In a robot's cup gripper, a steel pinion of 18 teeth, module 0.8, 20° and 7 mm face width moves two opposed jaws by 25 mm each, and this part turns its motion into one jaw's slide. It runs in an aluminium pocket 66 mm long, 8.1 mm high and 8.1 mm wide, whose near wall lies 6.35 mm from the pinion's axis. A stainless steel cover, slotted for the finger, closes the pocket on top. A finger with a foot 14 × 6 mm passes through the slot and stands on this part, held by two M3 screws that reach 7 mm in; with the jaw shut they lie 5.5 mm to one side of the pinion's axis and 1.5 to the other, 11.4 mm out from it. Jaw force is 104 N, 208 at peak, and acts 98 mm up the finger; 120 are needed a year.

The long finger tips the part in its pocket, so it must slide under load against the aluminium floor and the stainless steel cover, and mesh with a steel pinion. Phosphor bronze does both without seizing.

The blank is 8 mm square bar, 0.1 mm under the pocket each way, sawn to 35 mm. That is the 25 mm stroke plus 5 mm beyond the pinion's axis at each end, so the mesh never runs out. Stroke and length together take 60 of the pocket's 66 mm.

The teeth are cut 1.8 mm deep along one side. At the peak of 208 N, taken at a tooth's tip, the root sees 6 × 208 × 1.8 / (7 × 1.98²) = 82 MPa.

Two M3 threads go right through, 7 mm apart and 3 mm from the back face, which leaves 1.7 mm between thread and tooth roots. At the peak the finger's 20 N m pulls the more heavily loaded screw with about 1750 N, which an M3 of class 12.9 bears at 350 MPa. The holes are tapped in a jig, as they set the finger's place against the teeth.

The model, in CadQuery:

```python
"""Rack."""

from math import pi, radians, tan
import cadquery as cq

MODULE = 0.8
PINION_TEETH = 18
PINION_R = MODULE * PINION_TEETH / 2
RACK_X = (-30, 5)
RACK_Y = (PINION_R - MODULE, PINION_R + 7.2)
RACK_H = 8
JAW_OPEN = 5
FOOT_Y = (8.4, 14.4)
FINGER_SCREW_XS = (-5.5, 1.5)


def mid(pair):
    return (pair[0] + pair[1]) / 2


def rack_gaps():
    """One gap faces the pinion's tooth when the jaw stands open by JAW_OPEN; the rack is drawn with the jaw shut."""
    return [k * pi * MODULE - JAW_OPEN for k in range(-10, 5)]


def make_rack():
    flank, half = tan(radians(20)), pi * MODULE / 4
    rack = (
        cq.Workplane("XY")
        .moveTo(mid(RACK_X), mid(RACK_Y))
        .rect(RACK_X[1] - RACK_X[0], RACK_Y[1] - RACK_Y[0])
        .extrude(RACK_H)
    )
    for x in rack_gaps():
        gap = [(x + s * (half - depth * flank), PINION_R + depth) for s, depth in ((-1, -MODULE), (1, -MODULE), (1, 1.25 * MODULE), (-1, 1.25 * MODULE))]
        rack = rack.cut(cq.Workplane("XY").polyline(gap).close().extrude(RACK_H))
    return (
        rack.faces(">Z")
        .workplane(origin=(0, 0, 0))
        .pushPoints([(x, mid(FOOT_Y)) for x in FINGER_SCREW_XS])
        .hole(3)
    )


result = make_rack()
```
